- Takes the drive off a small servo motor and passes it to the first wheel of a reduction train.
- Datum: the shoulder on the motor's shaft. Above it the shaft is 1.2 mm in diameter and 2 mm long, with a flat 0.5 from the axis.
- Mating wheel: 41 teeth, module 0.3, 20°, profile shift -0.4, centre distance 7.35 mm. Its teeth lie 0.6 to 1.8 above the datum and are cut 0.08 thinner at the pitch circle, which gives the pair all its backlash. The reduction is 41 : 8.
- Room: a 4 mm bore round the shaft, closed 2.3 above the datum and open toward the wheel.
- Load: 0.012 N m at stall; up to 21,000 rpm; greased.
- 200,000 a year.

Eight teeth on a 1.2 mm shaft leave little metal, so the tooth form comes first. A shift of +0.4 reduces undercut and matches the wheel's -0.4, which keeps the centre distance at 7.35. The tips are 3.24 mm across and the roots 1.89, which leaves 0.35 of rim over the shaft.

The tooth force is only 0.012 / 0.0012 = 10 N, so free-cutting brass C360 is enough, and it turns and hobs quickly. The blank is turned, the D-shaped hole broached, and the teeth hobbed on that hole so that they run true to it.

The hole is 0.005 tight on the shaft's round part. The flat carries the torque and the press only holds the pinion on. It fills the 2 mm of shaft above the shoulder and so overlaps the wheel on both sides.

The model, in CadQuery:

```python
"""Motor pinion."""

from math import acos, cos, degrees, pi, radians, sin, sqrt, tan

import cadquery as cq

PRESSURE_ANGLE = 20
SHIFT = 0.4
MOTOR_PRESS = 0.005


class Teeth:
    def __init__(self, module, count, shift):
        self.module = module
        self.count = count
        self.shift = shift
        self.pitch_r = module * count / 2
        self.tip_r = self.pitch_r + module * (1 + shift)
        self.root_r = self.tip_r - 2.25 * module


MOTOR_PINION, MOTOR_PINION_Z = Teeth(0.3, 8, SHIFT), (26, 28)
MOTOR_END_D = 1.2
MOTOR_FLAT = 0.5


def polar(r, angle):
    return r * cos(radians(angle)), r * sin(radians(angle))


def tooth_outline(teeth):
    """Involute teeth, one of them centred on +x."""
    pressure, tip_r, root_r = radians(PRESSURE_ANGLE), teeth.tip_r, teeth.root_r
    base_r = teeth.pitch_r * cos(pressure)
    start_r, pitch = max(base_r, root_r), 360 / teeth.count

    def half(r):
        roll = acos(min(base_r / r, 1))
        thick = pi / 2 + 2 * teeth.shift * tan(pressure)
        return degrees(thick / teeth.count + tan(pressure) - pressure - tan(roll) + roll)

    radii = [start_r + (tip_r - start_r) * (k / 4) ** 1.5 for k in range(5)]
    foot = half(start_r)
    outline = cq.Workplane("XY").moveTo(*polar(root_r, -foot))
    for k in range(teeth.count):
        mid = k * pitch
        rising = [polar(r, mid - half(r)) for r in radii]
        falling = [polar(r, mid + half(r)) for r in reversed(radii)]
        if start_r > root_r:
            outline = outline.lineTo(*rising[0])
        outline = (
            outline.spline(rising[1:], includeCurrent=True)
            .threePointArc(polar(tip_r, mid), falling[0])
            .spline(falling[1:], includeCurrent=True)
        )
        if start_r > root_r:
            outline = outline.lineTo(*polar(root_r, mid + foot))
        outline = outline.threePointArc(
            polar(root_r, mid + pitch / 2), polar(root_r, mid + pitch - foot)
        )
    return outline.close()


def flatted(d, flat):
    """The section of a shaft with one flat, which faces +x."""
    half_flat = sqrt((d / 2) ** 2 - flat**2)
    return (
        cq.Workplane("XY")
        .moveTo(flat, half_flat)
        .threePointArc((-d / 2, 0), (flat, -half_flat))
        .close()
    )


def motor_pinion_hole():
    return flatted(MOTOR_END_D - MOTOR_PRESS, MOTOR_FLAT)


height = MOTOR_PINION_Z[1] - MOTOR_PINION_Z[0]
pinion = tooth_outline(MOTOR_PINION).extrude(height).cut(motor_pinion_hole().extrude(height))

result = pinion
```
